On a spraying drone, a spray head hangs on a round aluminium stalk that swings through 90° between transport and work. Its hose has to follow the stalk without flapping in the rotor's downwash or chafing. Design what guides it.

Distances run along the stalk from its pivot:
- The stalk is 31 mm in diameter. Up to 24 mm it is flattened and moves between two plates; from 122 mm the spray head begins.
- The hose is 10 mm outside. It comes from above the pivot with slack, and must be free to slide a little as the stalk swings.
- It ends in a socket at 148 mm, 38 mm from the stalk's axis.
- Washed daily, wetted with pesticide. 1,000 a year.

A piece of tube with the edges of its bore rounded does the job: it holds the hose straight, has no moving part and rinses clean. It is sawn from 14 × 1.5 mm stock. The 6061-T6 matches the aluminium stalk, so it can be welded along its side and anodised together with it.

The bore is 11 mm. That leaves 1 mm for a 10 mm hose to slide as the stalk swings, yet not enough for it to flap. At the ends the hose bends and slides over the edges of the bore, and left sharp from the saw, these would chafe it through. Both are therefore rounded to a radius of 1 mm before the guide is welded on, which leaves 0.5 mm of the wall's end flat.

The guide is 78 mm long, from 28 to 106 mm. The lower figure keeps it clear of the flattened part and its plates. The upper one leaves 42 mm before the socket. Lying against the stalk, the guide's axis is 22.5 mm from the stalk's, while the socket's is 38 mm, so the hose needs that free length to step outward by 15.5 mm without a kink.

The model, in FreeCAD:

```python
"""Hose guide, about its own axis; z = 0 at its end toward the pivot, 28 mm along the stalk from it."""

import FreeCAD as App
import Part
from FreeCAD import Vector

GUIDE_D = 14
GUIDE_WALL = 1.5
GUIDE_FROM = 28
GUIDE_TO = 106
GUIDE_LIP = 1  # radius of the bore's edges, where the hose bends and slides

bore = GUIDE_D - 2 * GUIDE_WALL
outside = GUIDE_D
height = GUIDE_TO - GUIDE_FROM

tube = Part.makeCylinder(outside / 2, height).cut(Part.makeCylinder(bore / 2, height))
bore_edges = [
    e for e in tube.Edges
    if isinstance(e.Curve, Part.Circle) and abs(e.Curve.Radius - bore / 2) < 1e-6
]
result = tube.makeFillet(GUIDE_LIP, bore_edges)
Part.show(result)
```
